Inside a robot's head, one piece must carry the head cover, a camera and a microphone board. x is forward from the drive axle, z up from the floor.

- Uprights: outer faces at y ±115, M5 threads at x 110, z 940 and 972. Other sheets lie on their sides up to z 915 and across their front at x 130.
- Head cover: bosses end at z 1040, at x -42, y ±98 and x 2, y ±52; screwed from below with 4.2 mm thread-forming screws.
- Camera on z 1040, M3 screws from below at x -54, y ±9.
- Microphone board 22 mm above it, three M3 points 26 mm round x -48, y 0, the first at +y.
- A stop switch hangs at x -18, y 70 down to z 1043, with its lead below. A slap on it is 100 N.
- The head's cables come down near x 66.

Stay behind x + z = 1150 (a sloping screen). At the sides a shell below passes x 55, z 944; x 23, z 983; x -62, z 1017. 4,000 a year.

The load sits up to 180 mm behind the only fixings, so the piece is a cantilever: a flat top with two legs bent down over the uprights. 3 mm 5052 is enough. The slap acts 128 mm behind the screws and makes 12.8 N m. The nearer leg takes 80%, and its two screws, 32 mm apart, 322 N each.

The legs run back along the top as flanges and stiffen it. Their lower edge rises to the rear to clear the shell, and the front corners are cut off below the sloping screen.

A tapered tongue reaches back to x -80 under the microphones. A 34 mm hole leaves room for the stop switch's lead, and a 44 x 140 mm window passes the cables. The board stands on clinched standoffs in 4.2 mm holes, so no nut is needed under it.

The part in CadQuery (millimetres):

```python
"""Head frame."""

import math
import cadquery as cq

DISC_AT = (-48, 0)
STOP_AT = (-18, 70)
UPRIGHT_X = 110
UPRIGHT_Y = 115
HEAD_FRAME_Z = 1037
MIC_SCREW_R = 26
CLEAR = {3: 3.4, 4: 4.5, 5: 5.5, 6: 6.6}
STANDOFF_HOLE = 4.2
SIDES = (1, -1)


def both(*points):
    """Points (x, y) and their twins on the right."""
    return [(x, side * y) for x, y in points for side in SIDES]


def polar(radius, angle, at=(0, 0)):
    return at[0] + radius * math.cos(math.radians(angle)), at[1] + radius * math.sin(math.radians(angle))


HEAD_FRAME_SCREW_Z = (940, 972)
HEAD_BOSSES = both((-42, 98), (2, 52))
TOP_CAMERA_SCREWS = both((DISC_AT[0] - 6, 9))
MIC_STANDOFFS = [polar(MIC_SCREW_R, a, DISC_AT) for a in (90, 210, 330)]
THICKNESS = 3
BEND_RADIUS = 4  # inside: a third more than the thickness in 3 mm aluminium


def block(half, top, radius):
    """A block from z = 928 up, as long as the frame, with its upper long edges rounded."""
    return (
        cq.Workplane("YZ", origin=(-50, 0, 0))
        .center(0, (928 + top) / 2)
        .rect(2 * half, top - 928)
        .extrude(UPRIGHT_X + 18 + 50)
        .edges("|X and >Z")
        .fillet(radius)
    )


def level(z):
    return cq.Workplane("XY", origin=(0, 0, z))


frame = block(UPRIGHT_Y + THICKNESS, HEAD_FRAME_Z + THICKNESS, BEND_RADIUS + THICKNESS).cut(
    block(UPRIGHT_Y, HEAD_FRAME_Z, BEND_RADIUS)
)

side_view = (
    cq.Workplane("XZ")
    .polyline([(-50, 1050), (-50, 1026), (30, 1003), (72, 974), (90, 928), (128, 928), (128, 1007), (104, 1027), (104, 1050)])
    .close()
    .extrude(300, both=True)
)
frame = frame.intersect(side_view)

# the tongue under the microphones
tongue = level(HEAD_FRAME_Z).polyline([(-50, 60), (-80, 24), (-80, -24), (-50, -60)]).close().extrude(THICKNESS)
frame = frame.union(tongue)

stop_opening = level(HEAD_FRAME_Z - 2).center(*STOP_AT).circle(17).extrude(8)
window = level(HEAD_FRAME_Z - 2).center(66, 0).rect(44, 140).extrude(8).edges("|Z").fillet(10)
frame = frame.cut(stop_opening).cut(window)

for diameter, points in ((CLEAR[4], HEAD_BOSSES), (STANDOFF_HOLE, MIC_STANDOFFS), (CLEAR[3], TOP_CAMERA_SCREWS)):
    frame = frame.cut(level(HEAD_FRAME_Z - 5).pushPoints(points).circle(diameter / 2).extrude(10))

side_holes = (
    cq.Workplane("XZ")
    .pushPoints([(UPRIGHT_X, z) for z in HEAD_FRAME_SCREW_Z])
    .circle(CLEAR[5] / 2)
    .extrude(UPRIGHT_Y + 5, both=True)
)
result = frame.cut(side_holes)
```
